- Links a spectacle side to its hinge: it turns on the pivot, while the side can draw 1 mm away along it against a spring.
- Datum: pivot axis; x rearwards, z towards the head.
- Hinge eye on the front: 2.3 mm wide. The pivot screw has a 1.48 mm shank, 3.7 mm long, which must end inside the far eye; a nut follows.
- Box round it: cavity 3.7 mm wide, z -4.2 to -1.45, roofed from x 2.7.
- Follower inside it: 2.27 mm wide. Its strip, top at z -3.77, runs back to a full-width block at x 16.
- Spring, 2.25 mm across, and a stop pin inside it: both start at x 4. The pin ends at x 14 and must stop the stroke.
- Loads: 14 N from the spring; 43 N pull at the stop; 1.5 N up or down, 116 mm behind the pivot.
- Greased, exposed to sweat; 10,000 a year.

Two arms joined by a crossbar pass either side of the follower and spring, so everything fits in one narrow cavity.

With 0.03 mm of play to the walls and a 2.33 mm gap, the arms come out at 0.65 x 2.7 mm. The up-and-down load puts 1.5 x 113/2 = 85 N·mm on each at the box mouth, about 440 MPa. That calls for hardened steel, and sweat for a stainless one: 420. Metal injection moulding suits the thin arms; both eyes are then drilled and reamed in line.

The crossbar's face is at x 15, 1 mm from the pin, which gives the stroke. It is 0.8 mm thick, leaves 0.2 mm to the block behind, and clears the strip below by 0.03 mm.

The eyes are 2.6 mm across and 4 mm wide overall, so the screw's shank ends inside the far one. Both are plain, not threaded: screw and nut can draw the fork onto the hinge eye and take up its play.

CAD program (FreeCAD, mm):

```python
"""Slider. Two eyed arms as high as the box, and a crossbar that seats the spring. Both eyes are plain, so the pivot screw and its nut draw them onto the hinge eye."""

import FreeCAD as App
import Part
from FreeCAD import Vector

PLAY = 0.03
END_ROOM = 0.2
HOLE = 1.5
CAM_WIDE = 2.3
INSIDE_ROUND = 0.2
PIN_LONG = 10
TRAVEL = 1
ARM_START, CROSSBAR, KNUCKLE_R, KNUCKLE_WIDE = 0.5, 0.8, 1.3, 4
MOUTH = 2.7
BOX_WALL = 0.4
CAVITY_WIDE = 3.7
CAVITY_HIGH = 2.75
SPRING_X = 4
STRIP = 0.4
INNER_Z = -0.5
BUTT_THICK = 4.7
SKIN = 0.55
BOX_TOP = INNER_Z - SKIN
ROOF = BOX_TOP - BOX_WALL
FLOOR = ROOF - CAVITY_HIGH
INSERT_BOTTOM = FLOOR + PLAY
INSERT_WIDE = CAVITY_WIDE - 2 * PLAY
STRIP_TOP = INSERT_BOTTOM + STRIP
SLIDER_GAP = CAM_WIDE + PLAY
CROSSBAR_X = SPRING_X + PIN_LONG + TRAVEL

top, end, neck = ROOF - PLAY, CROSSBAR_X + CROSSBAR, MOUTH - INSIDE_ROUND - END_ROOM

outline = [
    (-KNUCKLE_R * 0.8, -KNUCKLE_R / 2),
    (ARM_START, INSERT_BOTTOM),
    (end, INSERT_BOTTOM),
    (end, top),
    (neck, top),
    (KNUCKLE_R * 0.8, KNUCKLE_R / 2),
]
points = [Vector(x, -INSERT_WIDE / 2, z) for x, z in outline]
side = Part.Face(Part.makePolygon(points + points[:1])).extrude(Vector(0, INSERT_WIDE, 0))
neck_edges = [e for e in side.Edges if e.CenterOfMass.isEqual(Vector(neck, 0, top), 1e-5)]
side = side.makeFillet(2 * INSIDE_ROUND, neck_edges)

knuckle_start = Vector(0, -KNUCKLE_WIDE / 2, 0)
knuckle = Part.makeCylinder(KNUCKLE_R, KNUCKLE_WIDE, knuckle_start, Vector(0, 1, 0))
eye = Part.makeCylinder(HOLE / 2, KNUCKLE_WIDE, knuckle_start, Vector(0, 1, 0))

gap = Part.makeBox(
    2 * CROSSBAR_X, SLIDER_GAP, 2 * BUTT_THICK,
    Vector(-CROSSBAR_X, -SLIDER_GAP / 2, -BUTT_THICK),
)
upright_edges = [e for e in gap.Edges if abs(e.tangentAt(e.FirstParameter).z) > 0.9]
gap = gap.makeFillet(INSIDE_ROUND, upright_edges)

# the follower's strip passes under the crossbar
strip_way = Part.makeBox(
    2 * CROSSBAR_X, SLIDER_GAP, BUTT_THICK,
    Vector(end - CROSSBAR_X, -SLIDER_GAP / 2, STRIP_TOP + PLAY - BUTT_THICK),
)

result = side.fuse(knuckle).cut(eye).cut(gap).cut(strip_way).removeSplitter()
Part.show(result)
```
